- Middle body of a servo motor: holds the stator, joins the front flange to the rear shield and sheds about 105 W.
- Datum: front end face and shaft axis. The end faces are 143 mm apart.
- Stator stack: 74.1 +0.09/0 mm across, 76 mm long, starts 42 mm from the front and goes in from the rear. It must stay tight when warm and carry 11 Nm.
- Each end takes a spigot 73.96 mm across and 5.5 mm long, with an O-ring.
- Four M4 tie screws run from end to end at (±35.8, ±21.5).
- Four M6 mounting screws at (±33.6, ±33.6), heads 10 mm across, are put in from behind the flange, along the body.
- The flange is 82 mm square; the body stays within it.
- One side takes a label 78 x 42 mm.
- Coolant spray outside. 5,000 a year.

The section is the same from end to end, so I extrude it in 6063-T6, saw it, face and bore it, and paint it. The die also forms the four 4.5 mm ways for the tie screws; drilled, they would be 32 diameters deep.

The body is 81 mm across. Its corners are cut away with flutes of 6.3 mm radius, centred on the M6 screws, which leaves 1.3 mm round each head. The walls are 3.5 mm at the flats and 2.5 mm between a tie way and the bore. The flats are 54.6 mm wide over their rounded edges and take the label.

The raw bore is 72.5 mm. I bore it to 74 H7, 101 mm deep from the rear, which leaves a shoulder 0.75 mm high exactly where the stack must stop. The fit is 0.07 to 0.19 mm tight, so the housing is heated to go on. The front is bored 7 mm deep for its spigot. Both mouths have a slim lead-in, so the O-rings aren't cut.

CAD program (FreeCAD, mm):

```python
"""Stator housing."""

import math

import FreeCAD as App
import Part
from FreeCAD import Vector

CLEAR_HOLE = {2.5: 2.7, 3: 3.4, 4: 4.5}
LEAD_IN = 0.5
FLANGE_T = 8
BODY_W, FLAT_W, FLUTE_R, EDGE_R, HOUSING_L = 81, 54.6, 6.3, 1.5, 143
BORE_D, RAW_BORE_D, REGISTER_L = 74, 72.5, 7
TIE_AT = (35.8, 21.5)
SHIELD_X = FLANGE_T + HOUSING_L
STACK_X = 50


def corners_of(x, y):
    return [(x, y), (-x, y), (-x, -y), (x, -y)]


def both_sides(half):
    """Corners on the +x side, completed by their mirror image."""
    return half + [(-x, *rest) for x, *rest in reversed(half)]


def both_ends(quarter):
    """Corners above the x axis, led by their mirror image below it."""
    return [(x, -y, *rest) for x, y, *rest in reversed(quarter)] + quarter


def outline(corners):
    """A face through square corners (x, y, radius)."""
    points = [Vector(x, y, 0) for x, y, radius in corners]
    arcs = []
    for i, (x, y, radius) in enumerate(corners):
        corner = points[i]
        back = (points[i - 1] - corner).normalize() * radius
        ahead = (points[(i + 1) % len(points)] - corner).normalize() * radius
        middle = corner + (back + ahead) * (1 - math.sqrt(0.5))
        arcs.append((corner + back, middle, corner + ahead))
    edges = []
    for i, arc in enumerate(arcs):
        edges.append(Part.LineSegment(arcs[i - 1][2], arc[0]).toShape())
        edges.append(Part.Arc(*arc).toShape())
    return Part.Face(Part.Wire(edges))


def profile(corners):
    """A half section (radius, z) to revolve about z."""
    points = [Vector(r, 0, z) for r, z in corners]
    return Part.Face(Part.makePolygon(points + points[:1]))


def housing_corners():
    half, flat = BODY_W / 2, FLAT_W / 2
    return both_sides(both_ends([(half, flat, EDGE_R), (flat, flat, FLUTE_R), (flat, half, EDGE_R)]))


def housing_mouth(depth):
    """A bore of the housing from its end face: lead-in for the O-ring, seat and shoulder."""
    r = BORE_D / 2
    return [(r + LEAD_IN, 0), (r, 2 * LEAD_IN), (r, depth), (RAW_BORE_D / 2 - 0.25, depth)]


housing = outline(housing_corners()).extrude(Vector(0, 0, HOUSING_L))
housing = housing.cut(Part.makeCylinder(RAW_BORE_D / 2, HOUSING_L + 2, Vector(0, 0, -1)))
for x, y in corners_of(*TIE_AT):
    housing = housing.cut(Part.makeCylinder(CLEAR_HOLE[4] / 2, HOUSING_L + 2, Vector(x, y, -1)))
rear = [(r, HOUSING_L - z) for r, z in housing_mouth(SHIELD_X - STACK_X)]
mouths = profile([(0, 0), *housing_mouth(REGISTER_L), *rear[::-1], (0, HOUSING_L)])
housing = housing.cut(mouths.revolve(Vector(0, 0, 0), Vector(0, 0, 1), 360))

result = housing
Part.show(result)
```
